Customers screw their hoses into two ports at a chiller's rear. Each port is a stainless half coupling, 26 mm outside. We need the piece that leads the liquid from it into an acetal block, 3,000 a year.

Measure inwards from the rear panel's inner face. There lies a 2 mm stainless bracket with a 20 mm hole; the panel's own hole is 26.5 mm. The block begins at 9.3 mm with a 20 mm socket, 23.3 mm deep from the same datum. A loose check valve of 15 mm diameter lies in the block from 23.1 mm on, and has to be kept in.

The bracket must take all the torque of the customer's spanner and the block none. The two ports are 77 mm apart on one bracket, and the block is pushed onto both at once. It must come off again for service.

Water or glycol, up to 12.5 L/min, at most 6 bar.

The spanner's torque has to stop at the bracket, so the joint to the block may not be rigid. The tail is welded to port and bracket, and merely plugs into the block with an O-ring round it.

It is turned from 304 stainless, which welds to both neighbours, and is passivated after welding. A flange, 26 mm across and 2.5 mm thick, stands on the bracket and matches the port's outside for a butt weld. It fits within the panel's hole.

The tail is 19.8 mm in diameter. The 0.2 mm of play lets two tails enter their sockets although their spacing varies a little. The groove leaves 1.6 mm for a 2 mm cord, a squeeze of 20%, and a chamfer at the tip leads the tail in.

It ends at 22.5 mm, 0.6 mm before the check valve. Its 13 mm bore leaves a lip of 1 mm over the valve's edge, which keeps the valve in. At 12.5 L/min the liquid moves at 208,000 / 133 = 1,560 mm/s there, about 1.6 m/s.

The part in CadQuery (millimetres):

```python
"""Port tail. Its flange stands on the bracket at z = 0, the panel's inner face; z points outwards, so depths inwards are negative."""

import cadquery as cq

PORT_D = 26
PORT_FLANGE = 2.5
PORT_BORE = 13
PORT_SOCKET, PORT_PLAY, PORT_TAIL, PORT_SEAL = 20, 0.2, 22.5, -17  # the tail plugs into the manifold with an O-ring round it


def turned(*profile):
    """A round piece from its outline of (diameter, z)."""
    return (
        cq.Workplane("XZ")
        .polyline([(d / 2, z) for d, z in profile])
        .close()
        .revolve(360, (0, 0), (0, 1))
    )


def gland(d, bore, z):
    """Outline of the groove for an O-ring of 2 mm cord, whose middle is at z."""
    return [(d, z - 1.35), (bore - 3.2, z - 1.35), (bore - 3.2, z + 1.35), (d, z + 1.35)]


d = PORT_SOCKET - PORT_PLAY

result = turned((PORT_BORE, -PORT_TAIL), (d - 1, -PORT_TAIL), (d, 1 - PORT_TAIL), *gland(d, PORT_SOCKET, PORT_SEAL), (d, 0), (PORT_D, 0), (PORT_D, PORT_FLANGE), (PORT_BORE, PORT_FLANGE))
```
